Please design the bolt that holds a motor's plastic end cover, four to a motor, 120,000 a year.

Starting at the surface its head rests on, the hole through the cover is 40 mm long. It is 3.3 mm wide at its narrowest and about 3.7 mm at the mouth. Directly below comes an aluminium casting with an M3 thread, 8 mm deep, open at the far end to a channel. The cover's feet stand on that casting, so the bolt only has to keep them seated and a rubber gasket squeezed.

The head lies in a notch 9 mm wide, and nothing may stand more than 2.5 mm above its seat. The cover comes off for service with a hex key. Expect damp air and occasional splashes.

Stock M3 screws seldom come this long with so low a head, and 120,000 a year justify a special. The load is light, so low-carbon C10C is strong enough. It is cold-headed, its thread is rolled, and 5 µm of zinc keeps off the damp.

The shank is 47 mm: 40 mm through the cover and 7 mm in the aluminium, more than twice the thread's diameter. It stays 1 mm short of the channel. Only the last 12 mm are threaded; the rest runs plain through the plastic.

A 5.5 mm head covers the 3.7 mm mouth and leaves 1.75 mm all round in the notch. It uses the full 2.5 mm of height, to give a 2.5 mm hex socket as much depth as possible, about 1.4 mm. A 0.3 mm chamfer at the tip helps it find the thread at the end of a long hole.

The part in build123d (millimetres):

```python
"""Cover bolt."""

from build123d import *

M3 = 3
LEAD_IN = 0.3
COVER_END_AT = 154
LENGTH = 156.5
PAD_H = LENGTH - COVER_END_AT
BOLT_HEAD_D = 5.5
BOLT_KEY = 2.5
BOLT_SOCKET_SHARE = 0.55
COVER_BOLT_L = 47


def level(z):
    return Plane.XY.offset(z)


def half_section(*points):
    """The half section of a round piece, through points (radius, z)."""
    with BuildSketch(Plane.XZ) as sketch:
        with BuildLine():
            Polyline(*points, close=True)
        make_face()
    return sketch.sketch


length = COVER_BOLT_L
head_h = PAD_H

with BuildPart() as bolt:
    revolve(half_section((0, -length), (M3 / 2 - LEAD_IN, -length), (M3 / 2, LEAD_IN - length), (M3 / 2, 0), (BOLT_HEAD_D / 2, 0),
                         (BOLT_HEAD_D / 2, head_h - LEAD_IN), (BOLT_HEAD_D / 2 - LEAD_IN, head_h), (0, head_h)))
    with BuildSketch(level(head_h)):
        RegularPolygon(BOLT_KEY / 2, 6, major_radius=False)
    extrude(amount=-head_h * BOLT_SOCKET_SHARE, mode=Mode.SUBTRACT)

result = bolt.part
```
